A bracket holds a free roller, 24 mm across and 8.4 mm wide, on a 4 x 16 mm pin behind a pool robot, so that the stern rolls along tiles and doesn't scrape. Measured from the roller's axis, a flat seat sunk in the rear cover's bowed outer face lies 21.8 mm ahead; it is 18.6 mm wide, reaches from 13.3 mm below the axis to 18.3 mm above it, and has a 9.2 mm hole 5 mm above the axis and a 4.3 mm hole 6 mm below it, and the load-bearing hull wall, 3.5 mm thick, lies 26.1 mm ahead, through which a 4.2 x 16 mm screw comes from inside. In the worst case the robot's whole weight, 100 N, falls on one roller in chlorinated water and sun; 60,000 are needed a year.

The load should pass to the hull and not bend the cover. An 8.6 mm boss therefore reaches through the cover and seats on the hull's wall, and a 4 mm peg in the second hole stops it turning. The screw's hole runs 13 mm deep, through a boss that ends 1 mm clear of the roller.

A 2.6 mm plate spreads over the cover. Two tapering cheeks stand on it, joined by a web above the roller and open below. The gap between them is 9 mm at the plate and widens outward for the mould, so the roller has room at each side.

The cheeks are about 3.2 mm thick at the pin: 100 N over 2 x 3.2 x 4 mm is 4 MPa, low for ASA. The pin's holes are 3.92 mm, so they grip it and only the roller turns. One side core forms both.

The model, in build123d:

```python
"""Roller bracket. About the roller's axis; its boss and peg reach through the rear cover."""

import math
from build123d import *

DRAFT = 0.8
SCREW_D = 4.2
BOSS_D = 8.6
PILOT_SHARE = 0.79
PIN_SEAT = 3.92
FLOOR_Z = 23
TUB_DRAFT = 0.6
TUB_BACK = -201
ROLLER_X = -229
ROLLER_Z = 191
ROLLER_D = 24
BRACKET_X, BRACKET_Z, BRACKET_PEG_Z, BRACKET_PLATE = -207.2, 196, 185, [(-9, -13), (9, -13), (9, 18), (-9, 18)]


def spot(axis, u, v, h):
    """The point (u, v) of a sketch that lies across the axis at h."""
    return Vector({"x": (h, u, v), "y": (u, h, v), "z": (u, v, h)}[axis])


def rounded(corners, radii):
    """A closed outline through the corners, each rounded by its radius."""
    ends, arcs = [], []
    for a, b, c, r in zip(corners[-1:] + corners[:-1], corners, corners[1:] + corners[:1], radii):
        u, v = (a - b).normalized(), (c - b).normalized()
        half = math.radians(u.get_angle(v)) / 2
        reach = r / math.tan(half) if r else 0
        ends.append((b + u * reach, b + v * reach))
        arcs.append([Edge.make_three_point_arc(ends[-1][0], b + (u + v).normalized() * (r / math.sin(half) - r), ends[-1][1])] if r else [])
    return Wire([e for arc, a, b in zip(arcs, ends, ends[1:] + ends[:1]) for e in (*arc, Edge.make_line(a[1], b[0]))])


def inset(points, by):
    """The polygon with each side moved inward; also +1 for each outside corner and -1 for each inside one."""
    p = [Vector(q[0], q[1]) for q in points]
    turn = math.copysign(1, sum(a.cross(b).Z for a, b in zip(p, p[1:] + p[:1])))
    normals = [Vector(0, 0, turn).cross((b - a).normalized()) for a, b in zip(p, p[1:] + p[:1])]
    pairs = list(zip(normals[-1:] + normals[:-1], normals))
    moved = [b + (m + n) * (by / (1 + m.dot(n))) for b, (m, n) in zip(p, pairs)]
    return [(b.X, b.Y) for b in moved], [math.copysign(1, m.cross(n).Z * turn) for m, n in pairs]


def prism(axis, points, start, end, radius=0, draft=0, less=0, true_at=None):
    """An outline (u, v) or (u, v, radius), made smaller by less, drawn along the axis. It narrows toward end by draft and has its size at true_at."""
    radii = [p[2] if len(p) > 2 else radius for p in points]
    radii = [max(r - less * way, 0.5) if r else 0 for r, way in zip(radii, inset(points, 0)[1])]
    slope = math.copysign(1, end - start) * math.tan(math.radians(draft))
    wires = [rounded([spot(axis, *p, h) for p in inset(points, less + slope * (h - (start if true_at is None else true_at)))[0]], radii) for h in (start, end)]
    return Solid.make_loft(wires, ruled=True) if draft else Solid.extrude(Face(wires[0]), spot(axis, 0, 0, end - start))


def both_sides(half):
    """A front outline (y, z) from its left half."""
    return half + [(-p[0], *p[1:]) for p in reversed(half)]


def peg(axis, u, v, start, end, d, draft=0):
    """A round boss, pin or hole, d across at start, that widens toward end by draft."""
    plane, length = Plane(spot(axis, u, v, start), z_dir=spot(axis, 0, 0, end - start)), abs(end - start)
    if not draft:
        return Solid.make_cylinder(d / 2, length, plane)
    return Solid.make_cone(d / 2, d / 2 + length * math.tan(math.radians(draft)), length, plane)


def boss(axis, u, v, tip, root, d=BOSS_D):
    return peg(axis, u, v, tip, root, d, DRAFT)


def pilot(axis, u, v, mouth, floor, screw=SCREW_D, share=PILOT_SHARE):
    """The cored hole in which a screw forms its thread."""
    return peg(axis, u, v, mouth, floor, round(share * screw, 1), -0.55)


def lean(z):
    """How far the chassis' drafted walls have moved out at height z."""
    return (z - FLOOR_Z) * math.tan(math.radians(TUB_DRAFT))


base, screw_z, peg_z = BRACKET_X - ROLLER_X, BRACKET_Z - ROLLER_Z, BRACKET_PEG_Z - ROLLER_Z
wall = TUB_BACK - lean(BRACKET_Z + 5) - ROLLER_X
with BuildPart() as bracket:
    add(prism("x", BRACKET_PLATE, base, base - 2.6, radius=3))
    wedge = prism("y", [(base, 19), (-5, 4.5, 3), (-5, -4.5, 3), (base, -13.6)], -10, 10) & prism("x", BRACKET_PLATE, base - 2.6, -8, radius=3, draft=3)
    add(wedge - prism("x", both_sides([(4.5, -20, 0), (4.5, ROLLER_D / 2 + 0.8, 3)]), base - 2.6, -10, draft=-0.8))
    add(boss("x", 0, screw_z, wall, base, BOSS_D) + peg("x", 0, screw_z, base - 2, 13, BOSS_D - 1, -1))
    add(peg("x", 0, peg_z, base, base + 3, 4))
    add(pilot("x", 0, screw_z, wall, 12.9), mode=Mode.SUBTRACT)
    add(peg("y", 0, 0, -10, 10, PIN_SEAT), mode=Mode.SUBTRACT)

result = bracket.part
```
